- Sits between a gait trainer's saddle and the load cells that weigh the patient.
- Datum: the seat column's axis, lengths to the rear.
- Below: two beam load cells lie crosswise at -35 and +38 mm, each with M8 threads 29 mm to either side. The deck round them is only 3 mm lower than their tops and must not be touched.
- Above: the saddle's base, a channel 94 mm wide inside and 106 mm long, centred at +2 mm, drops over this part. Two M4 screws go in through each leg, 24 mm before and behind the channel's centre and 5 mm below its web.
- The saddle comes off often for cleaning; the cells stay.
- Load: 1,350 N, at worst on the saddle's tail at +115 mm.
- 30 a year.

Taking the saddle off must not disturb the cells, so the plate stays on them and the saddle is screwed to its edges. That needs edges thick enough for M4 threads: I use 10 mm aluminium 6061, with four threads, 9 mm deep, at mid-thickness.

The plate is 93.6 x 106 mm and fills the channel but for 0.2 mm on each side, which locates the saddle sideways before any screw is in; fore and aft the channel is open, and the screws set the place. A plate of the channel's full 94 mm would leave no play for the cut's tolerance and the anodising, and the saddle could jam or not go on at all. It is laser-cut, drilled and tapped in a jig, and anodised.

Four M8 screws go down into the cells. They are countersunk, because the channel's web lies flat on top. The underside is plain, so nothing reaches the deck 3 mm below and carries weight past the cells.

With the patient on the tail, 77 mm behind the rear cell, the plate bends with 104 N m. Counting only the 58 mm of width left between and beside the countersinks, that is about 108 MPa, which 6061-T6 bears.

The model, in build123d:

```python
"""Seat plate."""

from build123d import *

X = Vector(1, 0, 0)
Z = Vector(0, 0, 1)
PITCH = {3: 0.5, 4: 0.7, 5: 0.8, 6: 1, 8: 1.25, 10: 1.5, 12: 1.75}  # ISO 261 coarse threads
CLEAR = {3: 3.4, 4: 4.5, 5: 5.5, 6: 6.6, 8: 9, 10: 11, 12: 13.5}  # ISO 273 medium clearance holes
CELL_SCREWS = 20
PLATE_SCREWS = 58
SEAT_CELLS_Y, SEAT_PLATE_T = (-35, 38), 10  # two beam cells, one behind the other, take the saddle's tipping moment
SADDLE_BASE, BASE_SCREWS, SEAT_Y = (100, 106, 3), (-24, 24), 2  # a channel under the pan: width, length, wall
LOW = (Align.CENTER, Align.CENTER, Align.MIN)


def facing(at, way, x=None):
    """The place at a point, with its z along way."""
    return Location(Plane(origin=at, z_dir=way, x_dir=x))


def drill(d, points, way, depth):
    with Locations(*[facing(p, way) for p in points]):
        Cylinder(d / 2, depth, align=LOW, mode=Mode.SUBTRACT)


def tap(d, points, way, depth):
    """Blind threads, with the core hole two pitches deeper."""
    drill(d, points, way, depth)
    drill(round(d - PITCH[d], 1), points, way, depth + 2 * PITCH[d])


def countersink(d, points, way, depth):
    """Clearance holes for ISO 10642 heads."""
    drill(CLEAR[d], points, way, depth)
    with Locations(*[facing(p, way) for p in points]):
        Cone(1.12 * d, d / 2, 0.62 * d, align=LOW, mode=Mode.SUBTRACT)


def at_z(points, z):
    return [(u, v, z) for u, v in points]


SEAT_CELL_BOLTS, SEAT_BOLTS = ([(s * span / 2, y) for s in (-1, 1) for y in SEAT_CELLS_Y] for span in (CELL_SCREWS, PLATE_SCREWS))
SEAT_HALF = SADDLE_BASE[0] / 2 - SADDLE_BASE[2]
SADDLE_PLAY = 0.2  # on each side, so that the channel drops over the plate
PLATE_HALF = SEAT_HALF - SADDLE_PLAY

with BuildPart() as plate:
    with BuildSketch():
        with Locations((0, SEAT_Y)):
            RectangleRounded(2 * PLATE_HALF, SADDLE_BASE[1], 5)
    extrude(amount=SEAT_PLATE_T)
    countersink(8, at_z(SEAT_BOLTS, SEAT_PLATE_T), -Z, SEAT_PLATE_T)
    for s in (-1, 1):
        tap(4, [(s * PLATE_HALF, SEAT_Y + y, SEAT_PLATE_T / 2) for y in BASE_SCREWS], -s * X, 9)

result = plate.part
```
